- Holds a camera that looks straight down on a conveyor belt from inside a hood.
- It hangs under a horizontal 40 mm T-slot bar, which takes M6 slot nuts along its middle. Take the bar's underside as height 0 and its free end as length 0.
- The camera's top face is 38 mm below, with two M4 threads 70 mm apart across the bar, 18 mm beyond its free end.
- The camera is 100 mm wide and weighs 0.47 kg with its lens.
- It must not swing round, and the camera must come off from above with the bracket left in place. The hood's roof is off for that.
- 40 a year.

Taking the camera off from above rules out a C shape, whose upper flange would cover the screws. A Z does it: one flange runs back under the bar, the web drops 38 mm, and the other flange runs forward past the bar's end, open to a key.

It is laser-cut from 3 mm 5052-H32 sheet, which takes the two bends at a 3 mm inner radius, then tumbled and anodised. All of it is 100 mm wide, like the camera.

Two 6.6 mm holes, 26 mm apart along the bar's slot, stop it from swinging; one screw wouldn't. Two 4.5 mm holes take the camera.

The 4.6 N weight acts 28 mm from the web's face and 50 mm from the nearer slot screw, where the sheet bends most: 230 N mm on a modulus of (100 - 6.6) x 3² / 6 = 140 mm³ is under 2 MPa, so the sheet is thick for steadiness rather than strength.

CAD program (CadQuery, mm):

```python
"""Camera bracket. Lies on its web: y is up, the top flange rises along z and the camera's flange falls.

y = 0 is the bar's underside; z = 0 is the web's front face, 10 mm back from the bar's free end.
"""

import cadquery as cq

CLEAR = {3: 3.4, 4: 4.5, 5: 5.5, 6: 6.6, 8: 9.0}

CAMERA_WIDTH, CAMERA_DROP, CAMERA_SCREWS, BRACKET_T = 100, 38, [(-35, 28), (35, 28)], 3
CAMERA_BOLTS = [(0, -22), (0, -48)]


def pierce(points, d, z0, z1, plane="XZ"):
    return cq.Workplane(plane).workplane(offset=z0).pushPoints(points).circle(d / 2).extrude(z1 - z0)


t, x = BRACKET_T, CAMERA_WIDTH / 2

# The bent sheet's section; the inner radius is t.
p = (
    cq.Workplane("YZ")
    .moveTo(0, 60)
    .lineTo(-t, 60)
    .lineTo(-t, 2 * t)
    .tangentArcPoint((-2 * t, t), relative=False)
    .lineTo(2 * t - CAMERA_DROP, t)
    .tangentArcPoint((-CAMERA_DROP, -t), relative=False)
    .lineTo(-CAMERA_DROP, t - 45)
    .lineTo(t - CAMERA_DROP, t - 45)
    .lineTo(t - CAMERA_DROP, -t)
    .tangentArcPoint((2 * t - CAMERA_DROP, 0), relative=False)
    .lineTo(-2 * t, 0)
    .tangentArcPoint((0, 2 * t), relative=False)
    .close()
    .extrude(x, both=True)
)
p = p.cut(pierce([(u, -v) for u, v in CAMERA_BOLTS], CLEAR[6], 0, t))
p = p.cut(pierce([(u, -v) for u, v in CAMERA_SCREWS], CLEAR[4], 0, CAMERA_DROP))

result = p
```
